A vehicle's 2 mm aluminium side skin has wheel arches with raw edges that look thin and flex. Give their straight legs an inward return from the skin's inner face, all but the two ahead of the front tyres, which come too close when steered and get a narrower strip of their own; six per vehicle, 1,200 a year. One kind of leg rises 160 over a run of 132, the other 160 over 92, and both turn into a level crown through a radius of 50. The return starts 5 above the sill along the leg and may reach up to 50 inboard. At full bump a tyre comes within about 5 mm of the steeper leg, so nothing may stand into the opening.

The steeper leg is the shorter: 185 long, less 29 where the crown's radius begins, leaves 156 straight. A strip of 150 that starts 5 up ends at 155, so one flat shape fits both kinds of leg.

It is laser cut from the skin's own 2 mm 5052 and needs no bend. It stands square to the skin, 41 deep, and lies on the metal side of the edge, flush with it, so the tyre loses no room. Over the last 45 it narrows to 8, so that the return fades out before the crown.

Being flat, the same piece turned over serves left and right. It is TIG welded from inside, where the seam doesn't show, and coated together with the skin.

The model, in build123d:

```python
"""Arch strip. The return along a leg of an arch, tapered at its top.

Drawn flat: x = 0 is the skin's inner face and -x runs inboard; y runs up the leg from the strip's foot, 5 above the sill; z = 0 is the middle of its thickness.
"""

import math
from build123d import *

HALF_WIDTH = 400
SKIN = 2
SIDE_X = HALF_WIDTH - SKIN
RETURN_X = 355
ARCH_STRIP = 150


def outline(*points):
    """A sketch through (u, v) corners; a third number rounds that corner."""
    corners = []
    for before, here, after in zip(points[-1:] + points, points, points[1:] + points[:1]):
        p = Vector(here[:2])
        if len(here) > 2 and here[2]:
            a, b = (Vector(before[:2]) - p).normalized(), (Vector(after[:2]) - p).normalized()
            half = math.radians(a.get_angle(b)) / 2
            reach, rise = here[2] / math.tan(half), here[2] / math.sin(half) - here[2]
            corners.append((p + a * reach, p + (a + b).normalized() * rise, p + b * reach))
        else:
            corners.append((p,))
    edges = []
    for corner, following in zip(corners, corners[1:] + corners[:1]):
        if len(corner) == 3:
            edges.append(Edge.make_three_point_arc(*corner))
        if (following[0] - corner[-1]).length > 1e-6:
            edges.append(Edge.make_line(corner[-1], following[0]))
    face = Face(Wire(edges))
    return face if face.normal_at().Z > 0 else -face


STRIP_W = SIDE_X - SKIN - RETURN_X

with BuildPart() as part:
    extrude(outline((0, 0), (0, ARCH_STRIP), (-8, ARCH_STRIP), (-STRIP_W, ARCH_STRIP - 45), (-STRIP_W, 0)), SKIN / 2, both=True)

result = part.part
```
